Design the rotor that carries three swinging razor blades under a robotic mower. It turns at 3,600 rpm. Heights count upward from the blades' lower faces.

- Steel hub above: 45 mm flange with its underside at 15 mm, a 12.4 mm boss that passes down through the rotor, and three M4 threads on a 17 mm radius.
- Blades: 0.6 mm thick, 2.5 g each, on M4 shoulder screws at 71.5 mm radius. The screws' shoulders end at 1.2 mm. Blades are changed many times, so the threads must last.
- A skid bearing and its holder, 48 mm across, sit under the middle and need room up to about 9 mm.
- A fixed guard lies above, at 15 mm outside a radius of 64 mm.
- Blades strike twigs and small stones; wet, acidic clippings.
- 20,000 a year.

At 377 rad/s each blade pulls outward with 0.0025 x 0.082 x 377² = 29 N, and its screw adds about 22 N. The disc's own spin stress is only about 1.4 MPa at the rim. Glass-filled PA6 carries this easily, doesn't rust, and adds less inertia to brake than steel.

The disc is dished. Its middle sits at 12 to 15 mm, against the hub and clear of the skid bearing. A cone leads down to a flat ring at 1.2 mm, where the blades swing. The wall is about 3 mm throughout.

Plastic threads would wear out with blade changes, so each pivot has a 12 mm boss with a 5.6 mm hole for a brass M4 insert, 8 mm long. An upturned rim at 84 mm radius and six ribs keep the ring flat when a blade hits something. On this ring the bosses stand highest and end at 11 mm, 4 mm below the guard.

The model, in build123d:

```python
"""Blade disc."""

import math
from build123d import *

UP = (0, 0, 1)
DOWN = (0, 0, -1)
DRAFT = 0.7
PIVOT_R = 71.5
DISC_R, DISC_Z, DISC_BOLT_R = 84, 12, 17
INSERT = (5.6, 8)


def facing(points):
    return sum((a.cross(b) for a, b in zip(points, points[1:] + points[:1])), Vector()).normalized()


def inset(rings, wall):
    """The corners of all rings, moved into the body by wall, square to every face that meets there."""
    net = [[Vector(c[:3]) for c in ring] for ring in rings]
    turn = math.copysign(1, facing(net[0]).dot(sum(net[-1], Vector()) - sum(net[0], Vector())))
    moved = []
    for i, ring in enumerate(net):
        cap = facing(ring) * turn * (1 if i else -1) if i in (0, len(net) - 1) else None
        moved.append([])
        for j, p in enumerate(ring):
            normals = [(((ring[(j + b) % len(ring)] - p) * b).cross((net[i + a][j] - p) * a) * turn).normalized()
                       for a in (-1, 1) for b in (-1, 1) if 0 <= i + a < len(net)]
            normals += [cap] * 50 if cap else []
            axes = [Vector(1, 0, 0), Vector(0, 1, 0), Vector(0, 0, 1)]
            u, v, w = (sum((n * n.dot(e) for n in normals), e * 0.01) for e in axes)
            push = sum(normals, Vector()) * -wall
            step = Vector(push.dot(v.cross(w)), u.dot(push.cross(w)), u.dot(v.cross(push))) / u.dot(v.cross(w))
            moved[-1].append(p + (step - cap * (step.dot(cap) + wall) if cap else step))
    return moved


def blend(a, p, b, length):
    """Where the blend of the corner p leaves its two sides."""
    return [p + (q - p) * min(length / (q - p).length, 0.48) for q in (a, b)]


def outline(corners):
    """A wire of straights and arcs, from (start, corner, end) of each blend."""
    edges = []
    for (a, p, b), (c, _, _) in zip(corners, corners[1:] + corners[:1]):
        edges += [Edge.make_line(b, c)] if a == b else [Edge.make_bezier(a, p, b), Edge.make_line(b, c)]
    return Wire(edges)


def form(rings, wall=0.0, ease=(), smooth=False):
    """A solid lofted through rings of corners (x, y, z, blend), less wall all round (more, if negative).
    The first and last ring are flat. ease: the blend of the crease at each ring between them."""
    net, rows = inset(rings, wall), []
    for ring, points in zip(rings, net):
        up, row = facing(points), []
        for j, p in enumerate(points):
            a, b = points[j - 1], points[(j + 1) % len(points)]
            bend = math.radians((p - a).get_angle(b - p)) * math.copysign(1, (p - a).cross(b - p).dot(up))
            start, end = blend(a, p, b, ring[j][3] and max(ring[j][3] - wall * math.tan(bend / 2), 0.5))
            row.append((start, p, end))
        rows.append(row)
    if smooth or not any(ease):
        return Solid.make_loft([outline(row) for row in rows], ruled=not smooth)
    runs = [[rows[0]]]
    for before, row, after, length in zip(rows, rows[1:], rows[2:], ease):
        if not length:
            runs[-1].append(row)
            runs.append([row])
            continue
        ends = [[tuple(blend(a, p, b, max(length - wall / 2, 0.5))[k] for a, p, b in zip(*three)) for three in zip(before, row, after)] for k in (0, 1)]
        crown = [tuple((a + p * 2 + b) / 4 for a, p, b in zip(*three)) for three in zip(ends[0], row, ends[1])]
        runs[-1].append(ends[0])
        runs += [[ends[0], crown, ends[1]], [ends[1]]]
    runs[-1].append(rows[-1])
    faces = [f for run in runs for f in Shell.make_loft([outline(row) for row in run], ruled=len(run) == 2).faces()]
    return Solid(Shell([Face(outline(rows[0])), *faces, Face(outline(rows[-1]))])).fix()


def peg(at, way, d, length, draft=DRAFT):
    """A round boss or core pin, d across at its free end `at`, that widens along way."""
    if not draft:
        return Solid.make_cylinder(d / 2, length, Plane(at, z_dir=way))
    return Solid.make_cone(d / 2, d / 2 + length * math.tan(math.radians(draft)), length, Plane(at, z_dir=way))


def grown(ring, by, shift=(0, 0, 0)):
    """A flat ring, wider all round and shifted."""
    points, out = [Vector(c[:3]) for c in ring], []
    up = facing(points)
    for j, p in enumerate(points):
        m, n = (v.normalized().cross(up) for v in (p - points[j - 1], points[(j + 1) % len(points)] - p))
        reach = by / (1 + m.dot(n))
        out.append((*(p + (m + n) * reach + Vector(shift)), ring[j][3] and max(ring[j][3] + reach * m.cross(n).dot(up), 0.5)))
    return out


def flared(ring, way, angle=1.0, wall=0.0):
    """A flat ring drawn along way, widening by its draft."""
    return form([ring, grown(ring, Vector(way).length * math.tan(math.radians(angle)), way)], wall)


def rod(at, way, d, length):
    return peg(at, way, d, length, 0)


def remove(*shapes):
    add(list(shapes), mode=Mode.SUBTRACT)


def around(shape, count, start=0.0):
    return [Rot(0, 0, start + 360 / count * k) * shape for k in range(count)]


def rib(a, b, z0, z1, thick=2.0):
    """A rib from a to b in plan, with its root at z0."""
    side = (Vector(*b) - Vector(*a)).normalized().cross(Vector(UP)) * thick / 2
    return flared([(*(Vector(*p, z0) + side * s), 0) for p, s in ((a, 1), (b, 1), (b, -1), (a, -1))], (0, 0, z1 - z0), -0.55)


BLADE_GAP = 1.2  # between the shoulder screw's head and the disc

low, high = BLADE_GAP, DISC_Z
with BuildPart() as disc:
    with BuildSketch(Plane.XZ):
        Polygon((6.3, high), (26, high), (56, low), (DISC_R, low), (DISC_R - 0.2, 10), (DISC_R - 2.8, 10), (DISC_R - 3, low + 3), (56.6, low + 3), (26.6, high + 3), (6.3, high + 3), align=None)
    revolve(axis=Axis.Z)
    add(around(peg((PIVOT_R, 0, 11), DOWN, 12, 8), 3) + around(rib((48, 0), (DISC_R - 2, 0), low + 2.9, 9.5), 6, 30))
    remove(*around(rod((PIVOT_R, 0, 0), UP, INSERT[0], 12), 3), *around(rod((DISC_BOLT_R, 0, high - 1), UP, 4.5, 5), 3, 60))

result = disc.part
```
